We need the piece that closes the lower end of a robot's rotary drive and holds the rotor's lower bearing. Zero is the motor housing's end face; positive is outward.

- The housing's bore is 60. Eight M3 screws on a 66 circle go through you into it.
- The bearing, 25 x 37 x 7, lies from -4 to +3. Its outer ring must slide, pushed inward by a wave spring for a 37 seat: 60 N at 1.5 high.
- The shaft, 25, passes through. It carries an encoder ring, 40 across, from +7 to +11.
- An encoder cover, bore 59, closes the end beyond you on the same screws and must be centred on the shaft.
- The motor's leads, a 5 mm cable in a grommet for a 7 mm hole, pass 25 from the axis, midway between two of the screws, and go on through the encoder cover.

The whole drive is lowered through a 72 bore. Two a robot, 80 a year.

Everything here must be concentric with the shaft, so the cap is turned from 6061 in two chuckings, then drilled in a jig.

A spigot of 59.95, 4 long, centres it in the housing. The 37 seat inside it holds the bearing and, behind that, 1.5 for the spring, so its floor is at +4.5. A further 1.5 of floor, bored to 30 to clear the shaft, carries the 60 N and brings the flange to 6 thick.

On the outside a second spigot, 58.95 and 2 high, centres the encoder cover. It would meet the encoder ring, which starts at +7, so it is bored out to 42, 1 mm clear all round.

The flange is 71.5 across, so it can't catch in the 72 bore. Eight 3.4 holes take the screws. The leads' 7 mm hole leaves 3 mm of wall to the bearing seat, but only 1.5 to the outside of the first spigot and 1 to that of the second. Thinnest is the 0.5 between the hole and the 42 bore, 2 high. It carries no load, but see that the drill hasn't torn it, since the encoder ring turns 1 mm away.

The model, in OpenSCAD:

```openscad
// Drive end cap. One spigot centres it in the housing, the other centres the encoder cover.
// The housing's end face lies at z = -52 here, and outward is -z.

$fn = 192;
eps = 0.01;

CLEAR_M3 = 3.4;
LEAD = 0.5;  // lead-in chamfer of bores, spigots and shaft ends
SLIP = 0.05;  // clearance of a pilot, taken off the spigot
LEAD_HOLE = 7;
BEARING_6805 = [25, 37, 7, 28.8];
DRIVE_D = 72;
CAP_SCREWS = ring(66, 8, 22.5);
STATOR_D = 60;
DRIVE_END = -52;
CAP_END = -58;
DRIVE_LEADS = [0, -25];

WAVE_SPRING_H = 1.5;
LOWER_BEARING_Z = -55;
COVER_BORE = 59;
CAP_SPIGOT = CAP_END - 2;

seat = BEARING_6805[1];
top = DRIVE_END + 4;
floor_z = LOWER_BEARING_Z - WAVE_SPRING_H;
pilot = COVER_BORE - SLIP;

function polar(r, angle) = [r * cos(angle), r * sin(angle)];

function ring(pcd, count, start = 0) =
    [for (k = [0 : count - 1]) polar(pcd / 2, start + 360 * k / count)];

function corner(c) = [c[0] / 2, c[1]];

// The point at a distance from a on the way to b.
function toward(a, b, distance) = a + distance * (b - a) / norm(b - a);

// A body round z from corners [diameter, z] or [diameter, z, chamfer].
module turned(profile) {
    n = len(profile);
    rotate_extrude()
        polygon([
            for (i = [0 : n - 1])
                let (c = profile[i],
                     p = corner(c),
                     before = corner(profile[(i + n - 1) % n]),
                     after = corner(profile[(i + 1) % n]))
                each len(c) > 2
                    ? [toward(p, before, c[2]), toward(p, after, c[2])]
                    : [p]
        ]);
}

module holes(points, d, span) {
    for (p = points)
        translate([p[0], p[1], span[0] - eps])
            cylinder(d = d, h = span[1] - span[0] + 2 * eps);
}

difference() {
    turned([
        [30, CAP_END],
        [42, CAP_END],
        [42, CAP_SPIGOT],
        [pilot, CAP_SPIGOT, 0.3],
        [pilot, CAP_END],
        [DRIVE_D - 0.5, CAP_END, LEAD],
        [DRIVE_D - 0.5, DRIVE_END],
        [STATOR_D - SLIP, DRIVE_END],
        [STATOR_D - SLIP, top, LEAD],
        [seat, top, LEAD],
        [seat, floor_z],
        [30, floor_z]
    ]);
    holes(CAP_SCREWS, CLEAR_M3, [CAP_END, DRIVE_END]);
    holes([DRIVE_LEADS], LEAD_HOLE, [CAP_SPIGOT, top]);
}
```
